Background: a mower's welded rotor turns at 2,500 rpm and has to be balanced in two planes, one near each end of its tube. Two of these weights serve each end.

What the part must do:
- Sit on a steel tube of 108 mm outside diameter.
- Together, the two at one end must correct anything from nothing up to 18 kg mm, in any direction.
- They are set by hand on the balancing machine and then fixed for good.
- Room along the tube: from 500 mm off the rotor's middle, as far as the blades of the end hammers reach when they fold back onto the tube, to the tube's end at 522 mm.
- Room outward: bolts and nuts that circle with the rotor come in to a radius of 84 mm.
- Stones and wet grass strike it.

Four go into each mower, 1,200 a year.

Two equal weights can give any correction: set opposite each other they cancel, and slid together they add up. So one pattern serves every rotor, with no drilling or stack of sizes.

Each is a 75 degree piece of ring, laser-cut from 12 mm S235, which welds easily to the tube. The inner radius of 54 mm fits the tube, so the weight slides round it and seats without packing. The outer radius of 80 mm stays 4 mm inside the circling nuts. The 12 mm thickness leaves tube free on both sides for the weld.

Side by side, the pair makes a 150 degree sector: 7.85e-6 x 12 x 2/3 x (80³ - 54³) x sin 75° = 21.5 kg mm, against the 18 asked. Arcs of 90 degrees would take 20% more steel for only 3.5% more correction.

One weight pulls outward with about 0.9 kN at speed, which the weld has to hold.

The part in CadQuery (millimetres):

```python
"""Balance weight. The tube's axis is z; z = 0 is the face toward the rotor's middle, 506 mm from it."""

import cadquery as cq

THICK = 12
TUBE_D = 108
WEIGHT_R = 80
WEIGHT_ARC = 75

result = (
    cq.Workplane("XZ")
    .moveTo(TUBE_D / 2, 0)
    .rect(WEIGHT_R - TUBE_D / 2, THICK, centered=False)
    .revolve(WEIGHT_ARC, (0, 0, 0), (0, 1, 0))
)
```
